The slide joins a pipetting head to its vertical guides; 300 a year. Datum: midway between the two shafts, on the lower carriage arm's top face, y rearward, head raised, in mm.

- Shafts: 12 diameter, x ±30, each with two ball bushes 21 x 30.
- Head: back plate 10 thick, its rear face at y −24, M5 threads at x ±12.5, z 118 and 168.
- Cover: front wall within y −22 to −16, slot at least 45 wide; 122 wide inside.
- Lift springs: 16 outside, on 12 mm rods at x ±52.5, pushing up at z 169 with up to 47 N each.
- Stops at x 0: rubber buffer at z 177, pin top at z 31. Travel 77.
- An 8 mm guard pin at x 0, z 125 must reach back to y 27.5 and take 100 N sideways.

Otherwise stay ahead of y 21. A hand on the grip and the overhung head tilt the slide forward with 31 N m.

The tilting moment decides the bearings' spacing, and the stops decide the height: 177 − 31 − 77 = 69 mm. Two 30 mm bushes fit in that with their centres 39 mm apart, so each takes 31 / 2 / 0.039 = about 400 N.

One block of 6061, milled and anodised, holds all four bushes in two through bores, so each pair is in line. The bores are 21.03 mm, for retaining compound; a press fit would squeeze the bushes onto their balls.

The body is 87 mm wide. That leaves 3 mm of wall outside the bushes and 1 mm of air to the springs. Two ears, 8 mm thick, reach out at the top just far enough to cover the springs, with 12.8 mm holes for the rods.

A 42 mm neck passes through the cover's slot to the head. Four M5 x 40 screws, sunk 9 mm from behind, enter the back plate by 9 mm. The guard pin is pressed into a reamed hole 13 mm deep.

CAD program (OpenSCAD, mm):

```openscad
// Slide. The lift springs bear under its two ears.
// x and y are the brief's; z = 0 is the slide's underside, 108 above the brief's datum with the head raised.
// GATE_PIN_Z, SADDLE_Z and SLIDE_Z count from the bench, LIFT_Y and HEAD_REAR from the middle of the head's nozzles.

$fn = 96;

GATE_PIN_Z = 284;
SADDLE_Z = 159;
SADDLE_H = 192;
LIFT_X = 30;
LIFT_Y = 82;
SPRING_X = 52.5;
EAR_T = 8;
SLIDE_H = 69;
SLIDE_W = 87;
SLIDE_D = 32;
NECK_W = 42;
BUSH_SEAT = 21.03;
BUFFER = [15, 15];
SLIDE_Z = SADDLE_Z + SADDLE_H - BUFFER[1] - SLIDE_H;
SLIDE_HOLES = [for (x = [-12.5, 12.5], z = [10, 60]) [x, z]];
HEAD_REAR = 58;
PRESS = 0.02;  // holes for m6 dowels are reamed this much under size
CLEARANCE = 5.5;  // M5
CAP_HEAD = 8.5;
SIDES = [-1, 1];
eps = 0.01;

x = SLIDE_W / 2;
y = SLIDE_D / 2;
front = -14;
neck = HEAD_REAR - LIFT_Y;
ear = SPRING_X + 8;

// A hole down from the origin, open at the top.
module drill(d, depth) {
    translate([0, 0, -depth])
        cylinder(d = d, h = depth + eps);
}

module ream(d, depth) {
    drill(d, depth);
    drill(round((d - 0.2) * 10) / 10, depth + 0.6);
}

module counterbore(through, depth) {
    drill(CLEARANCE, through + eps);
    drill(CAP_HEAD + 1, depth);
}

// Places children on the rear face, drilling towards the front.
module on_rear(u, z) {
    translate([u, y, z])
        rotate([-90, 0, 0])
            children();
}

difference() {
    union() {
        linear_extrude(SLIDE_H)
            polygon([
                [-x, y], [-x, front], [-NECK_W / 2, front], [-NECK_W / 2, neck],
                [NECK_W / 2, neck], [NECK_W / 2, front], [x, front], [x, y]
            ]);
        translate([-ear, front, SLIDE_H - EAR_T])
            cube([2 * ear, y - front, EAR_T]);
    }

    for (s = SIDES) {
        translate([s * LIFT_X, 0, SLIDE_H])
            drill(BUSH_SEAT, SLIDE_H + eps);
        translate([s * SPRING_X, 0, SLIDE_H])
            drill(12.8, EAR_T + eps);
    }

    for (p = SLIDE_HOLES)
        on_rear(p[0], p[1])
            counterbore(y - neck, 9);

    on_rear(0, GATE_PIN_Z - SLIDE_Z)
        ream(8 - PRESS, 13);
}
```
